- Holds the upper end of the gas spring that lifts a mower's hood and stops it when fully open.
- Datum: centre of the spring's eye, hood shut; y rearward, z up.
- Spring eye: 10 mm wide, 16 mm in diameter, on a level 8 mm pin across the machine. The lug stands beside the eye, on its right, with 0.5 mm between them.
- Hood above: 2 mm sheet with a fold across the machine, outer corner at y −15, z 18. It falls at 43° ahead of the fold and rises at 15° behind it.
- Spring force 200 N, plus a jolt when the hood is thrown open.
- The hood's outside must stay smooth.
- One per machine, 600 a year.

A 2 mm hood would dent if 200 N pushed on one spot, and more so when the spring stops its swing. So the lug sits across the fold, the stiffest line nearby, and is welded to both slopes over a length of 80 mm fore and aft.

It is a flat plate of 5 mm S235, laser-cut. The upper edge follows both slopes with 0.1 mm for the weld, and the corner between them is cut off over 8 mm so that it clears the inside of the fold. No bolt shows outside.

Around the pin the plate is rounded to a 12 mm radius, which leaves 8 mm of steel. The hole is drilled to 8.1 mm, as the pin should not rattle. The plate's middle is 8 mm beside the spring's line, so the offset bends it by only 200 × 8 = 1,600 N mm.

The model, in OpenSCAD:

```openscad
// Stay lug. The origin is on the pin's axis, in the middle of the plate's thickness: 8 mm to the right of the centre of the spring's eye. x runs to the machine's left.

$fn = 96;
eps = 0.1;

WELD_GAP = 0.1;
RAIL_Z = 586;
STAY_PIN = 8.1;
STAY_LUG_T = 5;
STAY_HEAD = [-180, -330, 482];
PANEL = 2;
HOOD_LINE = [[-457, 397], [-345, 500], [-31, RAIL_Z], [195, RAIL_Z]];  // y, z

// The point [y, z] at y, a weld gap below the panel of a hood facet.
function under_hood(facet, y) =
    let (start = HOOD_LINE[facet], run = HOOD_LINE[facet + 1] - start)
    [y, start[1] + ((y - start[0]) * run[1] - (PANEL + WELD_GAP) * norm(run)) / run[0]];

module stay_lug(eye, corners) {
    rotate([90, 0, 90])
        linear_extrude(height = STAY_LUG_T, center = true)
            difference() {
                union() {
                    polygon([for (c = corners) c - eye]);
                    circle(r = 12);
                }
                circle(d = STAY_PIN);
            }
}

knee = HOOD_LINE[1][0];
seam = [for (run = [-30, -4, 4, 50]) under_hood(run > 0 ? 1 : 0, knee + run)];
head = [STAY_HEAD[1], STAY_HEAD[2]];

stay_lug(head, [
    each seam,
    seam[3] + [0, -8],
    head + [16, 12],
    head + [4, -10],
    seam[0] + [5, -6]
]);
```
